Behind the electronics bay of a survey drone, one cross frame keeps the thin fuselage shell in shape and ties the floor to the tail cone; 150 are needed a year, for a dry bay. Measured from the thrust line, the shell's inside is a near-ellipse 171 mm wide and 192 mm high, centred 3 mm above, with a 25 x 0.3 mm tape along its keel; four 6 mm tubes are bonded in at 34 mm to each side and 41 mm up and down, and a 4 mm floor, its top 61 mm below, ends in two 24 mm tabs centred 32 mm to each side, which bring up to 20 N. Two 5 mm power cables with a 21 x 10 mm plug pass near the line, five thin cables pass 61 mm above it and an aerial lead 58 mm to the right, and a hatch-screw bracket is glued to a 30 x 12 mm patch centred 88 mm above. The hatch's opening ends over the frame's top edge, 2 mm behind its front face, and the hatch's sill is glued to that face just under the edge.

Everything here is flat and lightly loaded, so a laser-cut plywood plate does it without tools. It is 4 mm thick, which gives the glue a useful edge against the shell and lets the floor's tabs end flush. Under the hatch's seam only the rear 2 mm of that edge meets the shell, and rain reaches the bare front 2 mm, so the top edge is sealed with a thin coat of epoxy resin when the frame is glued in; a note in the drawing below calls for it.

The outline follows the shell with 0.1 mm for glue at the rear face; the shell widens forward, so the gap grows to about 0.5 mm at the front face, which the glue must fill. A shallow notch at the keel clears the tape. The tubes get 6.3 mm holes. The floor's tabs go into slots of 24.2 x 4.2 mm, which locate the frame before the glue sets.

A 64 mm hole in the middle passes the power cables with their plug on. The five thin cables get a 36 mm hole above it, and the aerial lead a 32 mm hole at the right, with a matching one at the left. The narrowest wood between them is 8 mm. The upper hole stops 79 mm above the thrust line, 3 mm short of the bracket's patch, so the bracket has its whole area for glue.

CAD program (FreeCAD, mm):

```python
"""Bay frame, drawn flat: X to the left, Y up, Z forward from its rear face; the thrust line is at X = 0, Y = 269."""

import math
import FreeCAD as App
import Part
from FreeCAD import Vector

SHELL = 1.6  # fuselage wall
TAPE_W, TAPE_T = 25, 0.3  # glass tape in resin, which laps a seam from inside
BOND = 0.1  # glue line
FRAME_T = 4
FUSELAGE = (
    (10, 11, 252, 230, 0), (30, 26, 273, 219, 0.01), (80, 57, 312, 197, 0.03), (160, 89, 350, 173, 0.05),
    (260, 108, 375, 158, 0.07), (380, 117, 390, 152, 0.07), (520, 117, 395, 152, 0.07), (680, 107, 388, 160, 0.07),
    (850, 88, 371, 174, 0.07), (1000, 70, 352, 189, 0.07), (1150, 53, 334, 205, 0.06), (1300, 41, 318, 218, 0.04),
    (1450, 35, 308, 226, 0.02), (1600, 33, 304, 232, 0.01), (1720, 32, 301, 237, 0), (1760, 32, 301, 237, 0),
)
THRUST_Z = 269
SPINE_TAPE = (868, 1720)
HATCH_FRAME_Y = 503
BAY_FRAME_Y = 855
CONE_FRAMES = ((1130, 26), (1290, 22), (1480, 22), (1640, 20))  # y, cable hole
TAB_W = 24
FLOOR_Z = 204
LONGERON_D, LONGERON_FRONT, LONGERON_REAR = 6, (34, 41), (13, 16)  # x and z off the thrust line
SIDES = (1, -1)  # left, right


def curvatures(rows):
    """Second derivatives of the natural splines through a table's columns."""
    steps = [b[0] - a[0] for a, b in zip(rows, rows[1:])]
    out = []
    for column in list(zip(*rows))[1:]:
        bend = [0.0] * len(rows)
        for _ in range(60):
            for k in range(1, len(rows) - 1):
                a, b = steps[k - 1], steps[k]
                kink = (column[k + 1] - column[k]) / b - (column[k] - column[k - 1]) / a
                bend[k] = (6 * kink - a * bend[k - 1] - b * bend[k + 1]) / (2 * (a + b))
        out.append(bend)
    return out


BENDS = curvatures(FUSELAGE)


def blend(rows, bends, at):
    """A table's row at any station, on fair curves through its rows."""
    k = sum(row[0] < at for row in rows[1:-1])
    step = rows[k + 1][0] - rows[k][0]
    t = (at - rows[k][0]) / step
    return [(1 - t) * a + t * b + step**2 / 6 * (((1 - t) ** 3 - 1 + t) * bend[k] + (t**3 - t) * bend[k + 1])
            for a, b, bend in zip(rows[k][1:], rows[k + 1][1:], bends)]


def hull_spot(y, turn):
    """Point and outward normal of a streamlined body; turn 0 is its left flank, pi / 2 its spine."""
    def at(y, a):
        half, top, bottom, full = blend(FUSELAGE, BENDS, y)
        r = 1 + full * math.sin(2 * a) ** 2
        return Vector(half * r * math.cos(a), y, (top + bottom) / 2 + (top - bottom) / 2 * r * math.sin(a))
    along, around = at(y + 0.1, turn) - at(y - 0.1, turn), at(y, turn + 0.001) - at(y, turn - 0.001)
    return at(y, turn), along.cross(around).normalize()


def hull_point(y, turn, inset):
    point, n = hull_spot(y, turn)
    return point - Vector(n.x, 0, n.z) * (inset / (n.x**2 + n.z**2))


def hull_section(y, inset, start=1):
    """A section drawn flat; its edge starts at the given knot: 1 is the right flank, 8 the keel."""
    points = [hull_point(y, math.pi + k * math.pi / 14, inset) for k in range(28)]
    curve = Part.BSplineCurve()
    curve.interpolate(Points=[Vector(p.x, p.z, 0) for p in points], PeriodicFlag=True,
                      Parameters=[float(k) for k in range(29)])
    if start > 1:
        curve.setOrigin(start)
    return Part.Wire([curve.toShape()])


def longeron_at(y):
    t = (y - BAY_FRAME_Y) / (CONE_FRAMES[-1][0] + FRAME_T - BAY_FRAME_Y)
    x, z = (a + (b - a) * t for a, b in zip(LONGERON_FRONT, LONGERON_REAR))
    return [Vector(i * x, y, THRUST_Z + j * z) for i in SIDES for j in SIDES]


def frame_face(y, inset=0, start=1):
    """The room inside the shell at a frame, drawn flat: X across, Y up."""
    snug = y if y < HATCH_FRAME_Y else y + FRAME_T
    return Part.Face(hull_section(snug, SHELL + BOND + inset, start))


def frame_outline(y):
    """A frame's edge, notched for the seam tapes."""
    low = THRUST_Z - (150 if y > SPINE_TAPE[0] else 300)
    notches = Part.makePlane(TAPE_W + 2, 300, Vector(-(TAPE_W + 2) / 2, low, 0))
    notches = notches.cut(frame_face(y, TAPE_T + BOND))
    # the edge starts at the keel, inside the notch, so that the rim stays in one piece
    return frame_face(y, start=8).cut(notches)


def disc(x, y, radius):
    return Part.Face(Part.Wire([Part.makeCircle(radius, Vector(x, y, 0))]))


def mortises(z, *xs, thick=FRAME_T):
    """Slots for a plate's tabs."""
    width, height = TAB_W + 2 * BOND, thick + 2 * BOND
    return [Part.makePlane(width, height, Vector(x - width / 2, z - BOND, 0)) for x in xs]


FLOOR_TABS = (-32, 32)
y = BAY_FRAME_Y
hole = 64
slots = mortises(FLOOR_Z, *FLOOR_TABS)
more = ((0, THRUST_Z + 61, 36), (-58, THRUST_Z, 32), (58, THRUST_Z, 32))

frame = frame_outline(y)  # seal the top edge with epoxy resin: rain reaches its front 2 mm through the hatch's seam
openings = [disc(p.x, p.z, LONGERON_D / 2 + 0.15) for p in longeron_at(y + FRAME_T / 2)]
for x, z, d in ((0, THRUST_Z + 3, hole), *more):
    openings.append(disc(x, z, d / 2))
frame = frame.cut(openings + slots)

result = frame.Faces[0].extrude(Vector(0, 0, FRAME_T))
Part.show(result)
```
